Upper body cover of a spraying drone; it keeps spray and rain off the battery and electronics. 100 a year; sun, 0 to 40 °C.

From the body's middle at the seam, y aft, z up:

- Lower cover's outline: corners (±84, −348), (±186, −250), (±190, 262), (±112, 338), radii 40, 110, 30, 30; seam gap 0.8.
- Arm openings, both sides: y −236 to −128, −25 to 59, 198 to 312; 22 high.
- Battery: 176 wide, y 28 to 304, top at z = 110. It slides out through the tail along a fixed tray, 180 wide, cover in place.
- Four M5 thumb screws into the aluminium frame: both flanks, y = −82 and 160, z = 13.
- Air grille 122 × 34 on top at y = −298; vents 110 × 10 beside the battery at y = 212.
- Antenna mast on top at (0, 292): 6 mm lead bore, three M3 screws at radius 7.5, at 90°, 220° and 320°.

At a hundred a year, a large thin cover suits vacuum forming over one raised tool, with the openings routed afterwards. ASA stands the sun. The wall is 2 mm, and the sides lean in 3° so that the shell leaves its tool.

The roof is a crowned ridge between two sloping facets, 141 mm high at most, because a flat sheet this size would drum. Over the battery it steps down to a flat hump at 126 mm, 14 mm clear of the pack inside, which gives the mast a level seat. The tail opening is 184 × 113 mm, so it clears the tray, and the pack passes with the canopy on.

The thumb screws get 6.6 mm holes. ASA grows about 0.07 mm per metre and degree more than aluminium: over the 242 mm between screws and 40 degrees, 0.7 mm. The mast's three screw holes are unevenly spaced, as its foot is, so it fits one way only.

The model, in FreeCAD:

```python
"""Canopy."""

import math

import FreeCAD as App
import Part
from FreeCAD import Vector

CLEAR = {3: 3.4, 4: 4.5, 5: 5.5, 6: 6.6, 8: 9}  # clearance holes, by thread
SEAM_GAP = 0.8
SHELL_WALL = 2
PLAN = [(84, -348, 40), (186, -250, 110), (190, 262, 30), (112, 338, 30)]  # right half of the outline: x, y, corner radius
CANOPY_DRAFT = 3
CROWN_Y, CROWN_Z, ROOF_R, BROW_R, BROW_TURN = 42, 141, 1300, 440, 6
RIDGE_X, RIDGE_DROP, FACET_SLOPE, CREASE_R, SHOULDER_R = 78, 4, 26, 14, 8
HUMP_Z, HUMP_X, HUMP_Y, HUMP_SLOPE, STEP_Y, STEP_SLOPE = 126, 114, (122, 314), 50, 112, 25
STEP_Y = 112
NOTCHES = [(-236, -128), (-25, 59), (198, 312)]  # for the arms, along each side
NOTCH_UP = 22
NOTCH_R = 8
NOTCH_X = 131
GRILLE_Y = -298
GRILLE_W = 122
GRILLE_L = 34
GRILLE_R = 6
VENT_Y, VENT_L, VENT_W, VENT_DOWN = 212, 110, 10, 9
LATCH_Y = (-82, 160)
LATCH_UP = 13
BAY_W, BAY_H, BAY_FROM = 184, 113, 312  # the battery slides out through the tail, and the canopy stays on
MAST_Y = 292
MAST_BORE = 6
MAST_ANGLES = (90, 220, 320)
MAST_SCREW_R = 7.5


def polar(r, angle):
    return r * math.cos(math.radians(angle)), r * math.sin(math.radians(angle))


def tan(angle):
    return math.tan(math.radians(angle))


def rounded_outline(corners, inset, z):
    """A closed wire around convex corners (x, y, radius), counterclockwise, set in by inset."""
    arcs = []
    for k, (x, y, r) in enumerate(corners):
        before, after = corners[k - 1], corners[(k + 1) % len(corners)]
        corner = Vector(x, y, z)
        back = Vector(before[0] - x, before[1] - y, 0).normalize()
        ahead = Vector(after[0] - x, after[1] - y, 0).normalize()
        inward = (back + ahead).normalize()
        centre = corner + inward * (r / math.sin(inward.getAngle(ahead)))
        radius = r - inset
        arcs.append((centre + Vector(-back.y, back.x, 0) * radius,
                     centre - inward * radius,
                     centre + Vector(ahead.y, -ahead.x, 0) * radius))
    edges = []
    for k, arc in enumerate(arcs):
        edges.append(Part.Arc(*arc).toShape())
        edges.append(Part.LineSegment(arc[2], arcs[(k + 1) % len(arcs)][0]).toShape())
    return Part.Wire(edges)


def rounded_box(length, width, height, corner, radius, axis):
    """A box with its four edges along the axis rounded."""
    box = Part.makeBox(length, width, height, corner)
    edges = [e for e in box.Edges if abs(e.tangentAt(e.FirstParameter).dot(axis)) > 0.9]
    return box.makeFillet(radius, edges)


def plan(inset, z):
    """The body's outline at the seam."""
    corners = PLAN + [(-x, y, r) for x, y, r in PLAN[::-1]]
    return rounded_outline(corners, inset, z)


def roof(inset=0):
    """A crowned ridge between two facets, swept over the brow and back along the crown."""
    out = Vector(0, -math.sin(math.radians(BROW_TURN)), math.cos(math.radians(BROW_TURN)))
    crown_axis = Vector(0, CROWN_Y, CROWN_Z - ROOF_R)
    wide, deep, ridge_r = 260, 300, (RIDGE_X ** 2 + RIDGE_DROP ** 2) / (2 * RIDGE_DROP)
    gable = RIDGE_X * tan(FACET_SLOPE) - RIDGE_DROP - inset / math.cos(math.radians(FACET_SLOPE))
    eaves = gable - wide * tan(FACET_SLOPE)

    # the crease's round touches the ridge's arc and the facet
    c, s = polar(1, FACET_SLOPE)
    reach = RIDGE_X * s + (ridge_r - RIDGE_DROP) * c - CREASE_R
    along = math.sqrt((ridge_r - CREASE_R) ** 2 - reach ** 2)
    ridge_centre = Vector(0, -ridge_r, 0)
    facet_normal = Vector(s, c, 0)
    crease = ridge_centre + facet_normal * reach - Vector(c, -s, 0) * along
    ridge_normal = (crease - ridge_centre).normalize()
    crease_r = CREASE_R - inset
    on_ridge = crease + ridge_normal * crease_r
    on_crease = crease + (ridge_normal + facet_normal).normalize() * crease_r
    on_facet = crease + facet_normal * crease_r

    def at(x, y):
        return crown_axis + out * (ROOF_R + y) + Vector(x, 0, 0)

    right = [at(p.x, p.y) for p in (on_ridge, on_crease, on_facet)]
    left = [at(-p.x, p.y) for p in (on_ridge, on_crease, on_facet)]
    corners = [right[2], at(wide, eaves), at(wide, -deep), at(-wide, -deep), at(-wide, eaves), left[2]]
    edges = [Part.Arc(left[0], at(0, -inset), right[0]).toShape(), Part.Arc(*right).toShape()]
    edges += [Part.LineSegment(a, b).toShape() for a, b in zip(corners, corners[1:])]
    edges.append(Part.Arc(*left[::-1]).toShape())
    section = Part.Face(Part.Wire(edges))

    brow = section.revolve(crown_axis + out * (ROOF_R - BROW_R), Vector(1, 0, 0), 62)
    crown = section.revolve(crown_axis, Vector(-1, 0, 0), 26)
    return brow.fuse(crown).removeSplitter()


def canopy_body(inset, below):
    """The canopy as a solid, set in by inset and run on below the seam."""
    foot_inset = inset - below * tan(CANOPY_DRAFT)
    walls = Part.makeLoft([plan(foot_inset, -below),
                           plan(foot_inset + 2 * CROWN_Z * tan(CANOPY_DRAFT), 2 * CROWN_Z - below)], True, True)

    # over the battery
    deep = 50
    spread = deep / tan(HUMP_SLOPE) - inset / math.sin(math.radians(HUMP_SLOPE))
    corners = [(HUMP_X, HUMP_Y[0], 14), (HUMP_X, HUMP_Y[1], 14), (-HUMP_X, HUMP_Y[1], 14), (-HUMP_X, HUMP_Y[0], 14)]
    hump = Part.makeLoft([rounded_outline(corners, -spread, HUMP_Z - deep),
                          rounded_outline(corners, (deep - inset) / tan(HUMP_SLOPE) - spread, HUMP_Z - inset)], True, True)

    body = walls.common(roof(inset)).removeSplitter()
    shoulders = []
    for f in body.Faces:
        u0, u1, v0, v1 = f.ParameterRange
        if abs(f.normalAt((u0 + u1) / 2, (v0 + v1) / 2).z) < 0.1:
            shoulders += [e for e in f.Edges if min(v.Z for v in e.Vertexes) > 1 - below]
    body = body.makeFillet(SHOULDER_R - inset, shoulders)

    step = STEP_Y - inset / math.sin(math.radians(STEP_SLOPE))
    foot, top = step + (CROWN_Z - HUMP_Z + inset) / tan(STEP_SLOPE), CROWN_Z + 20
    points = [(step - 20 / tan(STEP_SLOPE), top), (foot, HUMP_Z - inset), (450, HUMP_Z - inset), (450, top)]
    profile = Part.makePolygon([Vector(-300, y, z) for y, z in points + points[:1]])
    body = body.cut(Part.Face(profile).extrude(Vector(600, 0, 0))).removeSplitter()
    return body.fuse(hump.common(walls.translated(Vector(0, -SHOULDER_R, 0)))).removeSplitter()


def notches(height):
    """Openings for the arms in both flanks, reaching this far each way from the seam."""
    return [rounded_box(NOTCH_X, y1 - y0, 2 * height, Vector(x, y0, -height), NOTCH_R, Vector(1, 0, 0))
            for x in (NOTCH_X, -2 * NOTCH_X) for y0, y1 in NOTCHES]


def vent(side):
    """A slot through the hump's flank, along the craft."""
    run, fall = polar(VENT_DOWN, HUMP_SLOPE)
    r, y, z = VENT_W / 2, (VENT_L - VENT_W) / 2, -2 * SHELL_WALL
    outline = Part.Wire([
        Part.LineSegment(Vector(r, -y, z), Vector(r, y, z)).toShape(),
        Part.Arc(Vector(r, y, z), Vector(0, y + r, z), Vector(-r, y, z)).toShape(),
        Part.LineSegment(Vector(-r, y, z), Vector(-r, -y, z)).toShape(),
        Part.Arc(Vector(-r, -y, z), Vector(0, -y - r, z), Vector(r, -y, z)).toShape(),
    ])
    slot = Part.Face(outline).extrude(Vector(0, 0, 4 * SHELL_WALL))
    slot.Placement = App.Placement(Vector(side * (HUMP_X + run), VENT_Y, HUMP_Z - fall),
                                   App.Rotation(Vector(0, 1, 0), side * HUMP_SLOPE))
    return slot


def latch_hole(side, y):
    """Through the canopy's flank at a thumb screw, square to the wall."""
    (x0, y0, _), (x1, y1, _) = PLAN[1:3]
    out = (Vector(side * (y1 - y0), x0 - x1, 0).normalize() + Vector(0, 0, tan(CANOPY_DRAFT))).normalize()
    place = Vector(side * (x0 + (x1 - x0) * (y - y0) / (y1 - y0) - LATCH_UP * tan(CANOPY_DRAFT)), y, LATCH_UP)
    return Part.makeCylinder(CLEAR[6] / 2, 4 * SHELL_WALL, place - out * (2 * SHELL_WALL), out)  # oversize: the shell grows more than the frame


LATCHES = [(side, y) for y in LATCH_Y for side in (1, -1)]
MAST_SCREWS = [polar(MAST_SCREW_R, angle) for angle in MAST_ANGLES]
MAST_HOLES = {MAST_BORE + 1: [(0, 0)], CLEAR[3]: MAST_SCREWS}


def make_canopy():
    canopy = canopy_body(0, 12).cut(canopy_body(SHELL_WALL, 30))
    canopy = canopy.cut(Part.makeBox(400, 720, 40, Vector(-200, -360, SEAM_GAP - 40)))
    cuts = notches(NOTCH_UP)
    cuts.append(rounded_box(GRILLE_W, GRILLE_L, CROWN_Z, Vector(-GRILLE_W / 2, GRILLE_Y - GRILLE_L / 2, 0),
                            GRILLE_R, Vector(0, 0, 1)))
    cuts += [vent(side) for side in (1, -1)]
    cuts += [latch_hole(*latch) for latch in LATCHES]
    cuts.append(rounded_box(BAY_W, BAY_H, 2 * BAY_H, Vector(-BAY_W / 2, BAY_FROM, -BAY_H), NOTCH_R, Vector(0, 1, 0)))
    for d, places in MAST_HOLES.items():
        for x, y in places:
            cuts.append(Part.makeCylinder(d / 2, 4 * SHELL_WALL, Vector(x, MAST_Y + y, HUMP_Z - 2 * SHELL_WALL)))
    for tool in cuts:
        canopy = canopy.cut(tool)
    return canopy.removeSplitter()


result = make_canopy()
Part.show(result)
```
